- One of four uprights that carry the top plate of a tower on a moving carriage.
- Datum: the upright's axis on the carriage deck.
- Deck: an M8 screw comes up through it on the axis.
- Top plate: its underside lies 1,088 mm above the deck. An M8 screw comes down through it on the same axis.
- A flat cover panel lies 12.7 mm behind the axis. It is held by M5 screws at heights of 324 and 944 mm.
- Load: 300 N downward, from a belt wheel and a balance cylinder. The carriage starts and stops at up to 4 m/s².
- Room: 20 mm in front of the axis and 30 mm to each side.
- The carriage should stay light.
- 40 a year.

The upright needs a thread in each end and a flat rear face for the cover. Solid square bar offers all of that without welding, so it is sawn from 25.4 mm aluminium bar to 1,088 mm, then drilled and tapped. Half the bar's width is exactly the 12.7 mm at which the cover lies.

A slim post of this length should be checked for buckling. Taken as fixed at the foot and free at the top, it holds π²EI / 4L² = 5 kN, against 300 N. It weighs 1.9 kg; steel would weigh almost three times that.

The M8 threads are 23 mm deep at the foot and 17 mm at the top. Two M5 threads, 14 mm deep, take the cover's screws in the rear face. The rest of the bar stays as delivered.

The part in FreeCAD (millimetres):

```python
"""Rear mast."""

import FreeCAD as App
import Part
from FreeCAD import Vector

REAR = Vector(-1, 0, 0)
UP, DOWN = Vector(0, 0, 1), Vector(0, 0, -1)


def spots(way, points):
    """Places of screws or holes: heads toward way, shanks away from it."""
    return [(p, way) for p in points]


PITCH = {2: 0.4, 3: 0.5, 4: 0.7, 5: 0.8, 6: 1, 8: 1.25, 10: 1.5, 12: 1.75, 20: 2.5, 24: 3}
PAD_GAP = 22
BEAM_H = 220
TOP_Z = BEAM_H / 2 + PAD_GAP
DECK_T = 24
DECK_TOP = TOP_Z + DECK_T
MAST_W = 25.4
MAST_L = 1088


def drill(shape, d, depth, places):
    for p, way in places:
        shape = shape.cut(Part.makeCylinder(d / 2, depth, p, way * -1))
    return shape


def tap(shape, m, depth, places):
    """Blind threads, drilled three pitches deeper."""
    shape = drill(shape, m, depth, places)
    return drill(shape, round(m - PITCH[m] + 0.01, 1), depth + 3 * PITCH[m], places)


side_holes = spots(REAR, [Vector(-MAST_W / 2, 0, z - DECK_TOP) for z in (480, 1100)])

part = Part.makeBox(MAST_W, MAST_W, MAST_L, Vector(-MAST_W / 2, -MAST_W / 2, 0))
part = tap(part, 8, 23, spots(DOWN, [Vector(0, 0, 0)]))
part = tap(part, 8, 17, spots(UP, [Vector(0, 0, MAST_L)]))
part = tap(part, 5, 14, side_holes)

result = part
Part.show(result)
```
